Hoses and leads cross a robot's carriage plate beneath an arm that slides over them, and must not touch it. Up to six lie side by side, the thickest 16 mm, and need 78 mm of width and 24.5 mm of height; on the way they cross a window in the plate 112 mm long in their direction, with solid plate at both ends, and the arm's lowest parts pass 30.5 mm above the plate. On one of the robot's two carriages a switch's M12 nut, 18 mm across flats, also stands on the plate, 76 mm from the window's middle along the lines and 67 mm to the side of the lines' middle. The guard that holds them down works in agent mist and carries no load beyond the lines' own spring; 120 a year are wanted.

With 24.5 mm needed below and 30.5 mm free above, only thin sheet fits. I fold a hat section from 2 mm DC01: 80 × 25 mm inside and 27 mm high outside, which leaves 3.5 mm under the moving arm.

The length is 138 mm, so it spans the 112 mm window and rests on 13 mm of plate at each end. The feet stand out 19 mm past the walls, where a driver reaches the screws. Four 4.5 mm holes for M4 lie near the corners, 126 mm apart along the lines, beyond the window's edges. A square corner on a foot would end 9.2 mm from the axis of the switch's nut, whose own corners reach 10.4 mm, so the two could overlap by 1.2 mm. I therefore cut the four outer corners off 5 mm at 45°; that leaves 2.3 mm to the nut, whichever way round the guard is fitted.

Both ends stay open, so the lines can be drawn through once the arm is on. Four bends, all with a 2 mm inside radius, need no special tool. Paint protects the steel from the agent.

The part in CadQuery (millimetres):

```python
"""Line tunnel. Keeps the lines that cross the carriage off the arm that slides over them."""

import cadquery as cq


CLEAR = {3: 3.4, 4: 4.5, 5: 5.5, 6: 6.6, 8: 9, 10: 11, 12: 13.5, 16: 18}
SHEET = 2
TUNNEL_L = 138
TUNNEL_W = 80
TUNNEL_H = 25
TUNNEL_SCREWS = [(x, y) for x in (-63, 63) for y in (-54, 54)]
TUNNEL_CORNER = 5  # cut off each foot's outer corners, to clear a switch's nut


def symmetric(half):
    return [*half, *[(-x, y) for x, y in half[::-1]]]


def bends(body, levels):
    """The edges along the tunnel at those levels, without the ends of the feet."""
    return body.edges("|X").filter(
        lambda e: abs(e.Center().y) < half + SHEET + 1
        and any(abs(e.Center().z - level) < 0.01 for level in levels)
    )


half = TUNNEL_W / 2
inside = symmetric([(-half - 21, 0), (-half, 0), (-half, TUNNEL_H)])
outside = symmetric(
    [(-half - 21, SHEET), (-half - SHEET, SHEET), (-half - SHEET, TUNNEL_H + SHEET)]
)

tunnel = cq.Workplane("YZ").polyline(inside + outside[::-1]).close().extrude(TUNNEL_L / 2, both=True)
tunnel = bends(tunnel, (SHEET, TUNNEL_H)).fillet(SHEET)
tunnel = bends(tunnel, (0, TUNNEL_H + SHEET)).fillet(2 * SHEET)
tunnel = tunnel.edges("|Z").edges("<Y or >Y").chamfer(TUNNEL_CORNER)

screws = cq.Workplane("XY").pushPoints(TUNNEL_SCREWS).circle(CLEAR[4] / 2).extrude(SHEET)

result = tunnel.cut(screws)
```
